A small control board sits in a pod on a turning camera arm. Design the removable piece that closes the pod's rear end and the opening in its floor.

The pod is 62 mm wide and 60 high outside, with 2.5 mm walls and 4 mm corners. Its rear edge is the datum. The floor opening is 52 mm wide and runs 59 mm forward from there; the floor continues beyond it. Each side wall has a 3.3 mm hole 11 mm forward of the edge and 30 mm above the pod's underside.

An aerial stands in the arm's path, so nothing may reach more than 45 mm behind the edge. The board hangs from the roof and starts 4 mm forward of the edge; from there on, keep the top 20 mm of the pod clear. The piece carries only its own weight, but rain must not run straight in. It comes off for service with a hand tool. Twelve a year.

End and floor come away together if they are one piece, so a single opening serves the whole board. Its hollow taper, lip and hook would need a costly mould. For twelve unloaded pieces a year I print it in PA12 powder and paint it.

The end tapers from the pod's section to 48 × 56 mm and leans 15 degrees. It reaches about 35 mm back, clear of the aerial. A lip 2 mm thick enters the pod by 3 mm with 0.4 mm of play, so water has no straight way in.

The floor is 51.2 mm wide and 3.1 thick. At its front, a tongue 40 mm wide hooks 3 mm over the pod's own floor, so that end needs no screw. Two lugs inside the side walls have 2.3 mm pilot holes for tapping screws from outside. The fitter slides the piece straight in from the rear until the tongue lies over the pod's floor, and drives two screws. It can't swing up from below: lip and lugs are 56.2 mm wide, the floor opening only 52.

CAD program (CadQuery, mm):

```python
"""Pod hatch. The tapered end of the control board's pod, and its floor, whose tongue hooks over the pod's own.

Y points forward and Z up. The pod's rear edge lies at y = -349, its underside at z = 451.
"""

import cadquery as cq

WALL = 2.5
POD_W = 62
POD_LOW = 451
POD_TOP = 511
POD_SEAM = -349
POD_MOUTH = -290
POD_END, POD_END_SIZE, POD_END_LEAN, POD_SCREW = (0, -377, 481), (48, 56), 15, (-338, 481)
PILOT = 2.3  # for 2.9 tapping screws
SIDES = (-1, 1)


def oblong(width, height, r):
    return cq.Sketch().rect(width, height).vertices().fillet(r).reset()


def block(x0, x1, y0, y1, z0, z1):
    return cq.Workplane("XY").box(x1 - x0, y1 - y0, z1 - z0, centered=False).translate((x0, y0, z0))


def control_pod(wall):
    return oblong(POD_W - 2 * wall, POD_TOP - POD_LOW - 2 * wall, max(4 - wall, 1))


def taper(wall):
    """The pod's section at the seam, lofted to the leaning end."""
    end = (
        cq.Location((0, 0, POD_SEAM - POD_END[1]))
        * cq.Location((0, 0, 0), (1, 0, 0), POD_END_LEAN)
        * cq.Location((0, 0, -wall / 2))
    )
    width, height = (size - 2 * wall for size in POD_END_SIZE)
    return seam.placeSketch(control_pod(wall), oblong(width, height, 8 - wall).moved(end)).loft()


seam = cq.Workplane("XZ", origin=(0, POD_SEAM, (POD_LOW + POD_TOP) / 2))
inner = POD_W / 2 - WALL - 0.4
cavity = WALL + 2.4

part = (
    taper(0)
    .faces("<Y").edges().fillet(2)
    .union(seam.placeSketch(control_pod(WALL + 0.4)).extrude(-3))
    .cut(taper(cavity))
    .cut(seam.placeSketch(control_pod(cavity)).extrude(-3))
    .union(block(5.4 - POD_W / 2, POD_W / 2 - 5.4, POD_SEAM, POD_MOUTH - 0.4, POD_LOW, POD_LOW + WALL + 0.6))
    .union(block(-20, 20, POD_MOUTH - 5, POD_MOUTH + 3, POD_LOW + WALL + 0.3, POD_LOW + WALL + 2.3))
)
for side in SIDES:
    x0, x1 = sorted((side * inner, side * (inner - 6.5)))
    part = part.union(block(x0, x1, POD_SEAM, POD_SCREW[0] + 5, POD_LOW + WALL + 2, POD_SCREW[1] + 5))

screws = cq.Workplane("YZ").pushPoints([POD_SCREW]).circle(PILOT / 2).extrude(POD_W / 2, both=True)
result = part.cut(screws)
```
